Datum: wafers' axis and load port plane; x right, y rear, z up, mm.

- Sealed body of a pod for 25 wafers of 300 mm, z 44 to 285; 30,000 a year.
- Door 365 x 307, R20, face y −166, middle z 166.5. Its seal lip reaches 27 behind the face and needs 1.7 of push. Bolts 44 x 3.5 at x ±129, 8.5 behind the face, stand 6 out above and below. A notch in its lower edge at x −75, 12 wide and 2.4 deep, starts 15 behind the face and lets it in one way up only.
- Rear window 125 x 245 in the inner half of the wall, 135 x 255 in the outer half.
- Shelf columns slide in from the front; stop the skirts at their ends at x ±150.5; 3 mm pins at (±167.3, −117), z 106.5 and 226.5.
- Hoist flange: ledges 4 high on the roof, x ±35 to 47; 250 N up. It slides in from the rear; two pawls 8 wide at x ±25.5 then drop in front of catches at y 44.
- Handle plates 3 thick, 108 high; 80 N each. A 5 x 7 hole in each, at y −73, z 139.5, springs over a catch.
- Lifting forks bear under rails on the sides, z 65, y −94 to 31.
- Base: 4.2 screws at (±135, −32), (±45, −118), (±45, 105), seat z 12.
- Purge cups 22.4 across, with a 23.7 bead that seals in a 23 bore, at (±94, 141), (±149, −120); tower pegs z 275.
- Charge must drain; dried at 70 °C.

The body must seal, drain charge and carry 250 N from its roof. Dissipative PC, injection moulded round the window, does this in one skin. The core leaves through the front, so floor and roof close in by 0.6° to the rear.

Walls are 3.5 mm. The roof is 4.4 mm: as a 200 mm wide strip held at the walls it sees 125 N x 122 mm / 645 mm³ = 24 MPa. Two hooked rails hold the flange's ledges. Each has a 3.5 mm web, which bends at about 5 MPa over the 68 mm that the ledges touch.

The front frame is ribbed and 12 mm wide, with a chamfered mouth. Its flat shoulder lies 25.3 mm behind the door's face, which gives the lip its 1.7 mm. The bolt pockets cut the frame outside that shoulder, so they cannot leak. Screw bosses, pin sockets and the sockets for the towers' top pegs are all blind for the same reason. Slanted dovetail rails on the sides take the handles.

The part in CadQuery (millimetres):

```python
"""Shell."""

from math import cos, hypot, radians, sin, tan
import cadquery as cq

FRONT, MID = -166, 166.5  # the door's face and middle, SEMI E62
DRAFT = 0.6
SLOPE = tan(radians(DRAFT))
PEG_D = 3
ROOT = 1.5  # radius in the inside corners of walls
WAFERS = 25
PITCH = 10
SHELF_REAR = 80
RAIL_X = 149.7
RAIL_Y = (-70, 24)
RAIL_T = 1.5
RAIL_H = 5
LUG_AT = (167.3, -117)
LUG_Z = (MID - 60, MID + 60)
DOOR_W = 365
DOOR_H = 307
DOOR_R = 20
DOOR = cq.Plane((0, FRONT, MID), (-1, 0, 0), (0, 1, 0))
KEY_X = 129
NOTCH_X, NOTCH_W, NOTCH_Z, NOTCH_AT = 75, 12, 15, 2.4  # a notch for lugs on the sill: the door goes in one way up only
RETAINER_Z = 13
PIN_TIP = 7
ARM_Z = 8.5
ARM_T = 3.5
BOLT_W = 44
WALL, ROOF_T, SIDE_X, HALF_H, EDGE_R, REAR, REAR_CROWN = 3.5, 4.4, 158.5, 139, 8, 168, 165
PLAN = [(174.5, -160, 0), (174, -110, 9), (SIDE_X + 92 * SLOPE, -92, 4), (SIDE_X - 33 * SLOPE, 33, 12),
        (138.5, 80, 8), (134, REAR, 20), (91, REAR, 10), (77, 158, 8)]  # x, y, radius
SIDE = cq.Plane((SIDE_X, 0, MID), (-SLOPE, 1, 0), (1, SLOPE, 0))  # on the right wall: X to the rear, Y up, Z out
ROOF = cq.Plane((0, 0, MID + HALF_H), (1, 0, 0), (0, SLOPE, 1))
FLOOR = cq.Plane((0, 0, MID - HALF_H), (1, 0, 0), (0, SLOPE, -1))
FRAME_W, FRAME_D, SHOULDER = 12, 15.5, 25.3
TOP_RIBS, SIDE_RIBS = (0, 75, 130, 161), (0, 57, 115, 132)  # of the frame
ROOF_RIBS = [((-97, -45), (-109, 132), 2.6, 5), ((-103, -45), (-95, -45), 2.6, 5), ((102, -40), (107, 24), 2.6, 5), ((94, -40), (103, -40), 2.6, 5),
             ((104, -12), (108, -12), 2, 3), ((105, 4), (109, 4), 2, 3)]  # from, to, thick, high
ROOF_RIBS += [((s * a, b), (s * c, d), thick, high) for s in (1, -1)
              for a, b, c, d, thick, high in ((58, -53, 80, -53, 3, 6), (54, -30, 78, -30, 2, 1.5), (50.5, -50, 50.5, 50, 2.4, 3))]
FLOOR_PANEL, PANEL_DEPTH, REAR_RIB_L = [(81, -145), (71, 5)], 0.4, 22
SIDE_RIB, SIDE_RIB_H = (-84, 26), 0.6
WINDOW_W, WINDOW_H, WINDOW_R = 125, 245, 13
WINDOW_LAP = 5
HANDLE_HALF, HANDLE_WEDGE, HANDLE_RAIL = 54, 6.3, (-78, 30)
LIFT_RAIL_Y, LIFT_RAIL, LIFT_GUSSETS = -95, (-94, 31), (-68, -21, 25)
PLATE_Z = 0.7
BUTTON = (-73, -27)
BUTTON_HOLE = (5, 7)
HANDLE_BARB = 2.8
POCKET_Y = 32
POCKET_L = 36
HOOK_X, HOOK_W, HOOK_L, FOOT_Z = 31, 11, 105, MID + HALF_H + 3  # FOOT_Z: where the flange's ribs end, 3 above the roof
CATCH = (25.5, 44)
PAWL_W = 8
BEAM_X = 45
BEAM_Y = (-118, 105)
SCREWS = [(s * x, y) for x, y in ((135, -32), (BEAM_X, BEAM_Y[0]), (BEAM_X, BEAM_Y[1])) for s in (1, -1)]
BOSS_Z = 12
BOSS_D = 8.6
INLETS, OUTLETS = [(-94, 141), (94, 141)], [(-149, -120), (149, -120)]
SOCKET_D = 23
SOCKET_Z = 6.6
CHAMBER_D = 18
CHAMBER_Z = 6
PORT_D = 14
CAGE_H = 14.5
FILTER_T = 1.5
FILTER_Z = CHAMBER_Z + CAGE_H
INLET_Z = MID - HALF_H + WALL + INLETS[0][1] * SLOPE
TOWER_BACK = 15
STAY_Z, STAY_L = 275, 7  # a peg on the tower's back, pressed into a socket on the rear wall


def mirrored(half):
    """Points of a right half, closed by the left one."""
    return [*half, *[(-x, *rest) for x, *rest in reversed(half)]]


def rounded(wire, corners):
    """A flat outline with rounded corners (x, y, radius), on the right and on the left."""
    face = cq.Face.makeFromWires(wire)
    for x, y, r in corners:
        face = face.fillet2D(r, [v for v in face.Vertices() if hypot(abs(v.X) - x, v.Y - y) < 0.01])
    return face.outerWire()


def placed(part, *locations):
    """Copies of a part."""
    return cq.Workplane(obj=cq.Compound.makeCompound([solid.moved(at) for at in locations for solid in part.solids().vals()]))


def beyond(plane, offset=0):
    """All the room on the upper side of a plane."""
    return cq.Workplane(plane).workplane(offset=offset).rect(1000, 1000).extrude(1000)


def turned(points):
    """A section (r, z) revolved about Z."""
    return cq.Workplane("XZ").polyline(points).close().revolve(360, (0, 0, 0), (0, 1, 0))


def peg_hole(d, z0, z1):
    """A drafted hole, d across at its mouth z0."""
    return boss(d - 2 * abs(z1 - z0) * SLOPE, z0, z1)


def boss(d, z0, z1):
    """A drafted round boss or core pin from z0, d across at its free end z1."""
    return turned([(0, z0), (d / 2 + abs(z1 - z0) * SLOPE, z0), (d / 2, z1), (0, z1)])


def rib(a, b, thick, z0, z1):
    """A drafted wall from a to b, with its root at z0."""
    a, b = cq.Vector(*a), cq.Vector(*b)
    plane = cq.Plane((a + b) * 0.5 + cq.Vector(0, 0, z0), b - a, (0, 0, z1 - z0))
    return cq.Workplane(plane).rect((b - a).Length, thick).extrude(abs(z1 - z0), taper=DRAFT)


def round_door(section):
    """A section (in from the door's edge, Z) swept round the door."""
    points = [(DOOR_W / 2 - at[0], *at[1:]) for at in section]
    outline = cq.Workplane().polyline([at[:2] for at in points]).close().val()
    profile = rounded(outline, [at for at in points if len(at) == 3])
    path = rounded(cq.Workplane().rect(DOOR_W, DOOR_H).val(), [(DOOR_W / 2, s * DOOR_H / 2, DOOR_R) for s in (1, -1)])
    return cq.Workplane().add(profile).rotate((0, 0, 0), (1, 0, 0), 90).toPending().sweep(path, transition="transformed")


def plan(inset):
    """The shell seen from above, so far inside its skin."""
    right = [c[:2] for c in PLAN]
    left = [(-x, y) for x, y in reversed(right)]
    outline = cq.Workplane().polyline(right).threePointArc((0, REAR_CROWN), left[0]).polyline(left).close().val()
    outline = rounded(outline, PLAN[1:])
    return outline.offset2D(-inset)[0] if inset else outline


def body(inset):
    """The solid box, so far inside its skin; roof and floor close in to the rear."""
    return (
        cq.Workplane().add(plan(inset)).toPending().extrude(2 * MID)
        .cut(beyond(ROOF, -inset * ROOF_T / WALL))
        .cut(beyond(FLOOR, -inset))
        .intersect(beyond(DOOR, SHOULDER - inset))
        .faces("<Z or >Z").edges().filter(lambda e: e.Center().y > FRONT + SHOULDER + 1)
        .fillet(EDGE_R - inset)
    )


SKIN, CORE, ROOM = [body(inset) for inset in (0, WALL / 2, WALL)]  # outside, middle and inside of the walls


def make_rear_window():
    """The opening in the curved rear wall, with a stepped edge that the shell is moulded round."""
    def layer(lap):
        return (cq.Workplane(DOOR).workplane(offset=REAR - FRONT).rect(WINDOW_W + 2 * lap, WINDOW_H + 2 * lap).extrude(-30)
                .edges("|Y").fillet(WINDOW_R + lap))

    return layer(0).union(layer(WINDOW_LAP).cut(CORE))


def low_ribs(start, length):
    """One rib for each slot, along X."""
    one = (cq.Workplane("YZ", origin=(start, 0, 0))
           .polyline([(-1.8, 0), (1.8, 0), (1, SIDE_RIB_H), (-1, SIDE_RIB_H)]).close().extrude(length))
    return placed(one, *[cq.Location((0, (i - (WAFERS - 1) / 2) * PITCH, 0)) for i in range(WAFERS)])


def clear_of_ends(gap):
    """All on the right that keeps a gap to floor and roof."""
    low = [(y, MID - HALF_H + WALL + gap + y * SLOPE) for y in (FRONT, REAR)]
    high = [(y, MID + HALF_H - ROOF_T - gap - y * SLOPE) for y in (REAR, FRONT)]
    return cq.Workplane("YZ").polyline(low + high).close().extrude(DOOR_W / 2)


def rail_face(y, side):
    """A point on the outer (side 1) or inner face of the rails, which thicken to the rear."""
    return RAIL_X + side * (RAIL_T / 2 + (y - RAIL_Y[0]) * SLOPE), y


def column_rails():
    """On floor and roof; they run into the slanted wall."""
    outline = [rail_face(y, side) for y, side in ((RAIL_Y[0], -1), (RAIL_Y[0], 1), (SHELF_REAR, 1), (SHELF_REAR, -1))]
    return cq.Workplane().polyline(outline).close().extrude(2 * MID).cut(clear_of_ends(RAIL_H)).intersect(CORE)


def hook_wedge(x0, x1, y0, y1):
    """The room under a roof hook, which narrows to the front."""
    roof = MID + HALF_H
    points = [(y0, roof - y0 * SLOPE), (y1, roof - y1 * SLOPE), (y1, roof + 4 + y1 * SLOPE), (y0, roof + 4 + y0 * SLOPE)]
    wedge = cq.Workplane("YZ").polyline(points).close().extrude(x1)
    return wedge.intersect(beyond(cq.Plane((x0, 0, 0), normal=(1, SLOPE, 0))))


def side_features():
    """All that stands on the right wall, on the plane SIDE."""
    rail = (  # dovetail rail for the handle
        cq.Workplane("YZ", origin=(HANDLE_RAIL[0], 0, 0))
        .polyline([(-4.1, 0), (-3.95, 10), (-1.6, 10), (-1.5, 6), (4.5, 0)]).close().extrude(HANDLE_RAIL[1] - HANDLE_RAIL[0])
        .union(rib((HANDLE_RAIL[0] - 15, 5), (HANDLE_RAIL[1] + 3, 5), 6, -1, 2.4))
    )
    for x in (HANDLE_RAIL[0] + 9, sum(HANDLE_RAIL) / 2 + 4, HANDLE_RAIL[1] - 1.5):
        rail = rail.union(gusset(x, -2, 12, 10))
    rail = rail.intersect(beyond(cq.Plane((0, 0.85, 0), normal=(0, 1, 1))))

    p = rail.rotate((0, 0, 0), (0, 0, 1), HANDLE_WEDGE).translate((0, HANDLE_HALF, 0)).mirror("XZ", union=True)
    for y in (LIFT_RAIL_Y, LIFT_RAIL_Y - 5.5):  # rail for lifting forks
        p = p.union(rib((LIFT_RAIL[0], y), (LIFT_RAIL[1], y), 2.4, 0, 14))
    p = p.union(rib((LIFT_RAIL[1], LIFT_RAIL_Y - 7), (LIFT_RAIL[1], LIFT_RAIL_Y + 22), 2.4, -1, 9))
    p = p.union(rib((LIFT_RAIL[1] - 2, LIFT_RAIL_Y + 22), (LIFT_RAIL[1] + 3, LIFT_RAIL_Y + 22), 2, -1, 11))
    for x in LIFT_GUSSETS:
        p = p.union(gusset(x, LIFT_RAIL_Y, 16, 13))
    p = p.union(low_ribs(SIDE_RIB[0], SIDE_RIB[1] - SIDE_RIB[0]))
    x, y, high = BUTTON[0] - BUTTON_HOLE[0] / 2 + 0.2, BUTTON[1], PLATE_Z + HANDLE_BARB  # ramped catch for the handle
    catch = (
        cq.Workplane("XZ", origin=(0, y, 0))
        .polyline([(x, -1), (x, high), (x + 1, high), (x + BUTTON_HOLE[0] - 0.4, 0.3), (x + BUTTON_HOLE[0] - 0.4, -1)]).close()
        .extrude(BUTTON_HOLE[1] / 2 - 0.6, both=True)
    )
    return p.union(catch)


def gusset(x, y, reach, high):
    slant = cq.Plane((x, y + reach, 2), normal=(0, high - 2, reach - 1))
    return rib((x, y), (x, y + reach), 2.2, 0, high).cut(beyond(slant))


def bolt_pockets():
    # The pockets run through the frame's wall, outside the seal
    return (cq.Workplane(origin=(0, 0, ARM_Z - 0.05)).rarray(2 * KEY_X, DOOR_H + FRAME_W, 2, 2)
            .rect(BOLT_W + 3, FRAME_W + 2).extrude(ARM_T + 0.45))


def door_frame():
    """The ribbed frame with its chamfered mouth, sealing shoulder and four bolt pockets, in the door's coordinates."""
    out, wall = -FRAME_W, -4
    frame = round_door([(-1, 2.5), (-2.2, 0), (out, 0), (out, 2.8), (wall, 3, ROOT), (wall, FRAME_D - 3, ROOT), (out, FRAME_D - 2.8), (out, FRAME_D - 0.2),
                        (wall, FRAME_D, ROOT), (wall, SHOULDER + 3.1, 3), (15, SHOULDER + 3.5), (15, SHOULDER), (-0.7, SHOULDER, ROOT)])
    corner_x, corner_y = (size / 2 - DOOR_R + DOOR_R / 2 ** 0.5 for size in (DOOR_W, DOOR_H))
    roots = [((s * x, t * DOOR_H / 2, 0), (0, t, 0)) for x in TOP_RIBS for s in {1, -1 if x else 1} for t in (1, -1)]
    roots += [((t * DOOR_W / 2, s * y, 0), (t, 0, 0)) for y in SIDE_RIBS for s in {1, -1 if y else 1} for t in (1, -1)]
    roots += [((s * corner_x, t * corner_y, 0), (s, t, 0)) for s in (1, -1) for t in (1, -1)]
    ribs = placed(rib((1.5, 0), (FRAME_D - 1.5, 0), 2, 3, FRAME_W - 0.3),
                  *[cq.Plane(at, (0, 0, 1), way).location for at, way in roots])
    frame = frame.union(ribs).cut(bolt_pockets())
    lug = rib((0, -2), (0, NOTCH_AT - 0.35), 2.4, SHOULDER + 1, NOTCH_Z + 0.3)  # lugs for the door's notch
    return frame.union(placed(lug, *[cq.Location((NOTCH_X + s * (NOTCH_W - 5) / 2, -DOOR_H / 2, 0)) for s in (1, -1)]))


def port_socket(y):
    """The socket under the floor for a grommet, with a ring that seats the filter."""
    under, ring = MID - HALF_H + y * SLOPE, FILTER_Z + FILTER_T
    r, bore, seat = SOCKET_D / 2, PORT_D / 2, CHAMBER_D / 2
    return turned([(r + 0.1, SOCKET_Z + 1.5), (r + 0.8, SOCKET_Z), (r + 2.4, SOCKET_Z), (r + 2.6, under + 1), (bore - 0.05, under + 1), (bore + 0.05, ring),
                   (seat, ring), (seat + 0.1, under - 0.3), (r - 0.1, under - 0.3)])


def port_holes():
    """A bore for each tower, and three vents over each outlet."""
    vents = [(x + 3.9 * cos(radians(a)), y + 3.9 * sin(radians(a)), 0) for x, y in OUTLETS for a in (60, 180, 300)]
    return (cq.Workplane()
            .add(placed(boss(PORT_D, FILTER_Z, INLET_Z + 1), *[cq.Location((x, y, 0)) for x, y in INLETS]))
            .add(placed(boss(4.2, FILTER_Z, INLET_Z), *[cq.Location(at) for at in vents])))


def floor_panel():
    """A shallow field in the floor."""
    return (cq.Workplane(FLOOR).workplane(offset=PANEL_DEPTH - WALL)
            .polyline([(x, -y) for x, y in mirrored(FLOOR_PANEL)]).close().extrude(-2))


def screw_boss(y):
    """Blind, so that no screw pierces the floor."""
    under, r = MID - HALF_H + y * SLOPE, BOSS_D / 2
    outside = turned([(0, BOSS_Z), (r - 0.4, BOSS_Z), (r, BOSS_Z + 0.4), (r + 0.18, under + 1), (0, under + 1)])
    return outside.cut(boss(3.3, BOSS_Z, under))


def make_shell():
    roof = MID + HALF_H
    corner, post = (cq.Vector(*c[:2], MID) for c in PLAN[4:6])
    rear_wall = cq.Plane(corner, post - corner, (post - corner).cross(cq.Vector(0, 0, 1)))

    # hooked rail for the flange
    hook = rib((HOOK_X + HOOK_W / 2, -HOOK_L / 2), (HOOK_X + HOOK_W / 2, HOOK_L / 2), HOOK_W, roof - 1.5, roof + 7.3)
    hook = hook.cut(hook_wedge(HOOK_X + 3.5, HOOK_X + HOOK_W + 1, -POCKET_Y - POCKET_L / 2 + 0.9, HOOK_L))

    # for the flange's pawl
    catch = (
        rib((-PAWL_W / 2, 1.2), (PAWL_W / 2, 1.2), 2.4, roof - 1.5, FOOT_Z - 0.3)
        .union(rib((0, 1), (0, 12), 2.4, roof - 1.5, FOOT_Z - 0.3))
        .translate((*CATCH, 0))
        .cut(beyond(cq.Plane((0, CATCH[1] + 3, FOOT_Z - 0.3), normal=(0, 0.4, 1))))
    )

    right = (
        placed(side_features(), SIDE.location)
        .union(placed(low_ribs(-3, REAR_RIB_L), rear_wall.location))
        .union(hook)
        .union(catch)
    )

    # socket for a tower's peg
    stay = boss(PEG_D + 4.4, INLETS[0][1] - REAR + WALL / 2, -TOWER_BACK)
    stay = stay.cut(peg_hole(PEG_D, -TOWER_BACK, -TOWER_BACK - STAY_L - 0.8)).rotate((0, 0, 0), (1, 0, 0), 90)

    # for a shelf column's pin, tied to the wall
    socket = cq.Workplane(origin=(2, 0, -20)).slot2D(4 + PEG_D + 3.8, PEG_D + 3.8).extrude(20, taper=DRAFT)
    socket = socket.cut(peg_hole(PEG_D, 0, PIN_TIP - RETAINER_Z - 0.3)).rotate((0, 0, 0), (1, 0, 0), 90)

    # the root of the box on the back of the frame is rounded
    root = cq.selectors.BoxSelector((-PLAN[0][0] - 1, FRONT + SHOULDER + 3, MID - HALF_H - 3),
                                    (PLAN[0][0] + 1, FRONT + SHOULDER + 3.7, MID + HALF_H + 3))
    shell = SKIN.union(placed(door_frame(), DOOR.location)).edges(root).fillet(ROOT)

    outside = cq.Workplane().add(right).add(right.mirror("YZ"))
    for a, b, thick, high in ROOF_RIBS:
        outside.add(placed(rib(a, b, thick, -1, high), ROOF.location))
    for x, y in SCREWS:
        outside.add(screw_boss(y).translate((x, y, 0)))
    for x, y in INLETS + OUTLETS:
        outside.add(port_socket(y).translate((x, y, 0)))
    shell = shell.union(outside)

    shell = shell.cut(ROOM).cut(floor_panel()).cut(make_rear_window()).cut(port_holes())

    half = column_rails()
    for z in LUG_Z:
        half = half.union(socket.translate((*LUG_AT, z)).intersect(CORE))
    inside = cq.Workplane().add(half).add(half.mirror("YZ"))
    for x, y in INLETS:
        inside.add(stay.translate((x, y, STAY_Z)))
    return shell.union(inside)


result = make_shell()
```
